Behind a pump head, a plastic plate is screwed to a painted steel wall with electrics on the other side. When a tube splits, liquid runs down between the two. Please design the seal that keeps it from the holes in the wall.

From the drive axis, the plate's back has a hollow 1.4 mm deep, 88.2 mm wide, from 34.1 below to 35 above. Its lower corners have a 22.1 mm radius, its upper ones 6 mm. Inside it, 11 mm bosses on a 47.14 mm square stand on the wall. The outermost wall holes are 11 mm across, at 32 mm to each side and 13 mm below the axis.

Water, buffer and 70% ethanol at 5 to 35 °C; 3,000 a year.

One closed ring round all the holes is simpler than a seal at each, and leaves no joint for liquid to find. Soft closed-cell foam suits it, because four screws must close the gap without bowing a plastic plate. Die cutting gives the ring in one stroke from self-adhesive sheet, and the adhesive holds it in the hollow until the plate is on.

The foam is 2 mm thick. The bosses stop the plate at 1.4 mm, so it is always squeezed by 30%, however hard the screws are driven.

The outline follows the hollow with 0.2 mm to spare. The ring is 4 mm wide. At the lower corners that leaves 0.7 mm to the bosses; a 5 mm ring would run onto them and hold the plate off the wall.

CAD program (CadQuery, mm):

```python
"""Plate gasket. It rings every hole in the front wall."""

import cadquery as cq

HEAD_W, HEAD_BOTTOM, BOTTOM_R = 92, -36, 24
PLATE_PROUD = 0.6
WEB = 2.5
PLAY = 0.2
GASKET_TOP = 35
GASKET_W = 4
GASKET_T = 2


def hollow(top, inset=0):
    """A hollow in the back of the mounting plate."""
    side = WEB - PLATE_PROUD + inset
    bottom = HEAD_BOTTOM + side
    return (
        cq.Workplane("XY", origin=(0, bottom, 0))
        .box(HEAD_W - 2 * side, top - inset - bottom, GASKET_T, centered=(True, False, False))
        .edges("|Z").edges(">Y").fillet(6 - inset)
        .edges("|Z").edges("<Y").fillet(BOTTOM_R - side)
    )


gasket = hollow(GASKET_TOP, PLAY).cut(hollow(GASKET_TOP, PLAY + GASKET_W))

result = gasket
```
